In a car's ball joint, a spring must keep the ball pressed into its lower seat for life. This part passes the spring's force to the ball. Heights are from the ball's centre.

Requirements:
- Bear on a hardened steel ball, 26.94 mm across, that turns and tilts 25 degrees. The ball's flat top is at 13 mm.
- Slide in a steel bore of 32.2 mm.
- Take about 1,500 N from a flat steel washer, 32 mm outside and 22 mm inside, whose underside lies at 10.35 mm.
- Follow the ball 0.5 mm down as it wears and 0.4 mm up under shocks. A fixed steel ring lies below, with its top at 3 mm.
- Carry pushes of 2 kN.
- Spread grease over the ball; there is no regreasing.
- Work from -40 to 100 °C.
- 20,000 a year.

A sliding cup under moderate pressure suits glass-filled nylon, PA6-GF30, and at this volume it can be moulded complete.

The seat is a 27 mm sphere. Seen along the axis it covers about 160 mm² after the grooves, so a 2 kN push gives some 12 MPa. That push also wedges the cup open. The outside is therefore 32.0 mm, only 0.1 mm a side clear at the foot, and the steel bore backs it.

The foot stands at 4 mm, 1 mm above the fixed ring, which leaves room for the 0.5 mm of wear. A 20.5 mm hole lets the ball's top pass through, which saves height.

Five grooves, 0.4 mm deep, run up the seat to carry grease. Like the seat, they open toward the foot, so a plain core forms them without slides. The outside has 0.5 degrees of draft.

The part in CadQuery (millimetres):

```python
"""Crown bearing."""

from math import radians, tan
import cadquery as cq

SEAT_D = 27
FLOOR_Z = 14
BORE_D = 32.2
GREASE_D, GREASE_DEPTH = 3.175, 0.4  # grease grooves
CROWN_GROOVES = 5
SPRING_H = 1.65  # as fitted; it is 2.15 high when free, and presses with about 1500 N
SUPPORT_T = 2
CROWN_D, CROWN_FOOT, CROWN_HOLE, DRAFT = BORE_D - 0.2, 4, 20.5, 0.5  # slides in the bore, which backs it against the ball's wedging
EDGE = 0.5
SPRING_Z = FLOOR_Z - SPRING_H
CROWN_Z = SPRING_Z - SUPPORT_T
GREASE_R = (SEAT_D - GREASE_D) / 2 + GREASE_DEPTH

# The cup that the spring presses on the ball
slope = tan(radians(DRAFT))
top = CROWN_D / 2 - slope * (CROWN_Z - CROWN_FOOT)
crown = (
    cq.Workplane("XZ")
    .polyline([(CROWN_HOLE / 2, CROWN_FOOT), (CROWN_D / 2, CROWN_FOOT), (top, CROWN_Z), (CROWN_HOLE / 2, CROWN_Z)])
    .close()
    .revolve(360, (0, 0, 0), (0, 1, 0))
    .faces(">Z")
    .edges(cq.selectors.RadiusNthSelector(-1))
    .chamfer(EDGE)
    .cut(cq.Workplane("XY").sphere(SEAT_D / 2))
)
groove = (
    cq.Workplane("XY")
    .moveTo(GREASE_R, 0)
    .circle(GREASE_D / 2)
    .revolve(75, (0, 0, 0), (0, -1, 0))
)
for i in range(CROWN_GROOVES):
    crown = crown.cut(groove.rotate((0, 0, 0), (0, 0, 1), i * 360 / CROWN_GROOVES))

result = crown
```
